- Cross member that joins two parallel lift arms into a stiff frame, so that they move together when the load stands off centre.
- The arms' inner faces are 301 mm apart. They are steel, 12.7 mm thick and at least 32 mm deep; the member is fixed to them 335 mm from their middle pin.
- A second frame crosses this one like scissors. When folded, its own cross member, 19 mm high, lies with its centre line 33 mm above or below this one.
- A slim diagonal meets the side that faces the middle pin.
- At one end of the frame the arms' end pins slide in guide blocks, 40 mm high, which lie 1.1 mm from the arms' inner faces. When folded, the blocks' near ends are 355 mm from the middle pin, at the member's height.
- 600 a year.

Off-centre loads try to move one arm ahead of the other, which twists and bends the cross member. A closed box section resists both far better than a flat or an angle of the same weight.

Folded height decides which way it lies. With the other frame's member only 33 mm away, a box standing 30 mm high would leave 8 mm, and only 1 mm of the arms' depth above and below it, too little for a weld. So a 30 x 20 mm section lies flat, with its long side along the arms, and leaves 13 mm between the two. It also stays within the arms' depth, so there is room for a weld above and below.

The guide blocks decide its width. The far side of a 38 mm wide section would lie 335 + 19 = 354 mm from the middle pin, 1 mm short of the blocks, and a 3 mm fillet on it would strike them as the lift folds. At 30 mm wide that side lies at 335 + 15 = 350 mm. That leaves 5 mm, enough for a weld all round with 2 mm to spare.

The narrower box is over a fifth less stiff in twist than the 38 mm one, and over two fifths less in bending along the arms, where the diagonal keeps the frame square. Its near side lies at 320 mm, so the diagonal's designer is asked for one 7 mm longer than the 38 mm section would need.

The wall is 2 mm, of S235. The tube is sawn square to 301 mm and needs no other shaping.

Welding closes both ends, so a 4 mm hole halfway along one narrow side lets hot air out.

The model, in CadQuery:

```python
"""Inner tube."""

import cadquery as cq

TUBE_VENT = 4
TUBE = (30, 20, 2, 3)  # width, height, wall, corner; the width leaves room for a weld beside the guide blocks
INNER_X = 150.5

width, height, wall, corner = TUBE

bore = (
    cq.Workplane("XY")
    .rect(width - 2 * wall, height - 2 * wall)
    .extrude(INNER_X, both=True)
    .edges("|Z")
    .fillet(corner - wall)
)
vent = cq.Workplane("YZ").circle(TUBE_VENT / 2).extrude(width)

result = (
    cq.Workplane("XY")
    .rect(width, height)
    .extrude(INNER_X, both=True)
    .edges("|Z")
    .fillet(corner)
    .cut(bore)
    .cut(vent)
)
```
